Needed: the grip of a 400 V test adapter, 5,000 a year. It covers five lead sockets and carries the barrel. Heights start at its open end; angles are seen from the barrel, front at 270°.

- Socket plate: closes the open end, with lips at radius 30.5 mm, 3 high. Its two screw wells end at height 5.3, radius 19.5, 90 and 270°; 2.9 mm screws reach 11 mm further.
- Sockets at the centre and at (±19, ±19): ring nuts 14.5 wide, lugs up to height 33.3, wires above.
- Barrel: foot radius 30.7 at height 54.5. Its polyamide spigot, radius 28.8, reaches 4 mm down and has notches 2.4 wide, 2.8 high at 45, 135 and 270°. Two screw bosses end level with it, radius 19.5, 0 and 180°. A partition joins these bosses across the axis: five 3.4 mm wires pass behind it and three 2.1 mm sense wires in front.
- A circuit board's edge, 7.2 mm before the axis at height 51, must not rattle.
- Gloved pull 200 N, twist 3 Nm; must not roll; V-0.

The corner ring nuts reach 34.1 mm from the axis. A round shell over them would be 72 mm across and would roll, so I take a round body of 32.7 mm radius and add four domed lobes, which also give a glove its grip.

The wall is 2 mm. With one end open, the lobes are hollow and the mould needs no slides; the collar's 0.2 mm step is about what the moulding shrinks. The material is PC-ABS V0.

A 3 mm deck takes the barrel's screws. It stops 0.2 mm short of the barrel's bosses, so the screws clamp the outer rim first, and the recess leaves 0.3 mm round the spigot for swelling. Three unevenly spaced keys take the twist and allow one position only. A 29 by 18 mm hatch passes the wires. Two ribs, 0.7 mm high, on the deck meet the board's edge and crush as the screws tighten.

For the plate, two ribbed bosses hang 42 mm from the deck.

CAD program (FreeCAD, mm):

```python
"""Head. A shell, open toward the socket plate so that its lobes can be hollow."""

import FreeCAD as App
import Part
from FreeCAD import Vector
from math import cos, radians, sin, tan

DRAFT = 0.5
SLOPE = tan(radians(DRAFT))
NIP = 0.2  # left at the end of a screw boss, so that the screw clamps the housing's rim first
SCREW_HOLE = 3.2
PILOT_D = 2.3
PILOT_L = 12.5
SCREW_R = 19.5  # all housing screws stand on this circle
BOSS_D, BOSS_ROOT_D, BOSS_L, RIB_T, RIB_L = 6.4, 8.6, 42, 1.5, 30
HOLLOW_D, HOLLOW_ROOT_D, HOLLOW_L = 4.2, 5.6, 27.5
HEAD_SCREWS = (0, 180)
PLATE_SCREWS = (90, 270)
FOOT_R = 30.7
SPIGOT_R = 28.8
SPIGOT_L = 4
WAIST_Z = BOSS_L - SPIGOT_L  # from the barrel's seat up to the bulkhead inside it, where the board stops
HEAD_KEYS = (45, 135, 270)
HEAD_KEY_W = 2.2
HEAD_KEY_H = 2.6
BOARD_H = 41.5
BOARD_T = 1.6
BOARD_Y = -6.4
HEAD_H, HEAD_R, HEAD_WALL, HEAD_DRAFT, COLLAR_H = 54.5, 32.7, 2, 0.75, 7
HEAD_SLOPE = tan(radians(HEAD_DRAFT))
COLLAR_STEP = 0.2  # no more than the head shrinks, so it leaves a mould without slides
LOBE_PITCH, LOBE_R, LOBE_H, LOBE_BLEND = 44, 9.3, 38, 1
DECK_T, SEAT_PLAY = 3, 0.3  # the play lets the polyamide barrel swell
HATCH_W, HATCH_L, HATCH_Y, CRUSH_PITCH = 29, 18, 5.5, 38  # only the thin sense wires fit in front of the partition
DECK_Z = HEAD_H - SPIGOT_L - NIP

ORIGIN = Vector(0, 0, 0)
X_AXIS = Vector(1, 0, 0)
Z_AXIS = Vector(0, 0, 1)


def polar(radius, angle):
    return radius * cos(radians(angle)), radius * sin(radians(angle))


def turned(*outline):
    """A body of revolution about z from (radius, height) corners."""
    points = [Vector(r, 0, z) for r, z in outline]
    return Part.Face(Part.makePolygon(points + points[:1])).revolve(ORIGIN, Z_AXIS, 360)


def drafted(radius, z0, z1, slope=SLOPE):
    """A round body that has this radius at z0 and narrows toward z1."""
    return turned((0, z0), (radius, z0), (radius - abs(z1 - z0) * slope, z1), (0, z1))


def pilot(diameter, depth):
    """A drafted pilot hole with a lead-in, running down from z = 0."""
    r, lean = diameter / 2, depth / 2 * SLOPE
    return turned((0, 0), (SCREW_HOLE / 2, 0), (r + lean, -0.8), (r - lean, -depth), (0, -depth))


def screw_boss(wall_r):
    """A hollow boss with a blind pilot hole. It stands on a floor at z = 0, which takes the screw's torque; a rib to the wall takes its pull."""
    post = turned((0, 0), (BOSS_ROOT_D / 2, 0), (BOSS_D / 2, BOSS_L), (0, BOSS_L))
    hollow = turned((0, 0), (HOLLOW_ROOT_D / 2, 0), (HOLLOW_D / 2, HOLLOW_L), (0, HOLLOW_L))
    length, half_t, lean = wall_r - SCREW_R, RIB_T / 2, RIB_L * SLOPE
    rib = Part.makeWedge(
        0, 0, -half_t, -half_t + lean, lean,
        length, RIB_L, half_t, half_t - lean, length - lean,
    ).rotated(ORIGIN, X_AXIS, 90)
    return (
        rib.fuse(post)
        .cut(hollow)
        .cut(pilot(PILOT_D, PILOT_L).translated(Vector(0, 0, BOSS_L)))
        .translated(Vector(SCREW_R, 0, 0))
    )


def head_body(inset, height):
    """The round body with its four domed lobes, set in by inset."""
    dome_r = LOBE_R - inset - LOBE_H * HEAD_SLOPE
    mid_x, mid_z = polar(dome_r, 45)
    top, shoulder = Vector(0, 0, LOBE_H + dome_r), Vector(dome_r, 0, LOBE_H)
    sides = Part.makePolygon([top, ORIGIN, Vector(LOBE_R - inset, 0, 0), shoulder])
    dome = Part.Arc(shoulder, Vector(mid_x, 0, LOBE_H + mid_z), top).toShape()
    lobe = Part.Face(Part.Wire(sides.Edges + [dome])).revolve(ORIGIN, Z_AXIS, 360)
    lobes = [
        lobe.rotated(ORIGIN, Z_AXIS, a + 180).translated(
            Vector(*polar(LOBE_PITCH / 2 / cos(radians(45)), a), 0)
        )
        for a in (45, 135, 225, 315)
    ]
    return drafted(HEAD_R - inset, 0, height, HEAD_SLOPE).multiFuse(lobes).removeSplitter()


collar_z, under_deck = HEAD_H - COLLAR_H, DECK_Z - DECK_T
collar_r = HEAD_R - collar_z * HEAD_SLOPE + COLLAR_STEP
head = head_body(0, HEAD_H)
head = head.makeFillet(LOBE_BLEND, [e for e in head.Edges if isinstance(e.Curve, Part.BSplineCurve)])
head = head.cut(
    Part.makeBox(3 * HEAD_R, 3 * HEAD_R, HEAD_H, Vector(-1.5 * HEAD_R, -1.5 * HEAD_R, collar_z))
)
# The collar overhangs the drafted body by a ramp
head = head.fuse(
    turned((0, collar_z - 1), (collar_r - 0.5, collar_z - 1), (collar_r, collar_z), (FOOT_R, HEAD_H), (0, HEAD_H))
)
head = head.cut(head_body(HEAD_WALL, under_deck))

# Seat for the barrel's spigot, and a deck with a hatch for the wires and holes for the screws
head = head.cut(drafted(SPIGOT_R + SEAT_PLAY, HEAD_H, DECK_Z))
hatch = Part.makeBox(HATCH_W, HATCH_L, DECK_T, Vector(-HATCH_W / 2, HATCH_Y - HATCH_L / 2, under_deck))
hatch = hatch.makeFillet(2, [e for e in hatch.Edges if abs(e.tangentAt(e.FirstParameter).z) > 0.9])
head = head.cut(hatch)
for diameter, angles in ((SCREW_HOLE, HEAD_SCREWS), (HOLLOW_ROOT_D, PLATE_SCREWS)):
    for a in angles:
        head = head.cut(Part.makeCylinder(diameter / 2, DECK_T, Vector(*polar(SCREW_R, a), under_deck)))
boss = (
    screw_boss(HEAD_R - HEAD_WALL + 0.5)
    .rotated(ORIGIN, X_AXIS, 180)
    .translated(Vector(0, 0, under_deck))
)
for a in PLATE_SCREWS:
    head = head.fuse(boss.rotated(ORIGIN, Z_AXIS, a))

# Keys take the hand's twist into the barrel's spigot
key = Part.makeBox(3, HEAD_KEY_W, HEAD_KEY_H, Vector(SPIGOT_R - 0.5 - 3 / 2, -HEAD_KEY_W / 2, DECK_Z))
for a in HEAD_KEYS:
    head = head.fuse(key.rotated(ORIGIN, Z_AXIS, a))

# Two crush ribs press the board against the barrel's bulkhead as the screws take up their nip
crush_h = HEAD_H + WAIST_Z - BOARD_H - DECK_Z
crush_top = 1.5 / 2 - crush_h / tan(radians(55))
crush_y = BOARD_Y - BOARD_T / 2 - 2.5
crush_points = [
    Vector(x, crush_y, DECK_Z + z)
    for x, z in ((-1.5 / 2, 0), (1.5 / 2, 0), (crush_top, crush_h), (-crush_top, crush_h))
]
crush_rib = Part.Face(Part.makePolygon(crush_points + crush_points[:1])).extrude(Vector(0, 2 * 2.5, 0))
for x in (-CRUSH_PITCH / 2, CRUSH_PITCH / 2):
    head = head.fuse(crush_rib.translated(Vector(x, 0, 0)))

result = head.removeSplitter()
Part.show(result)
```
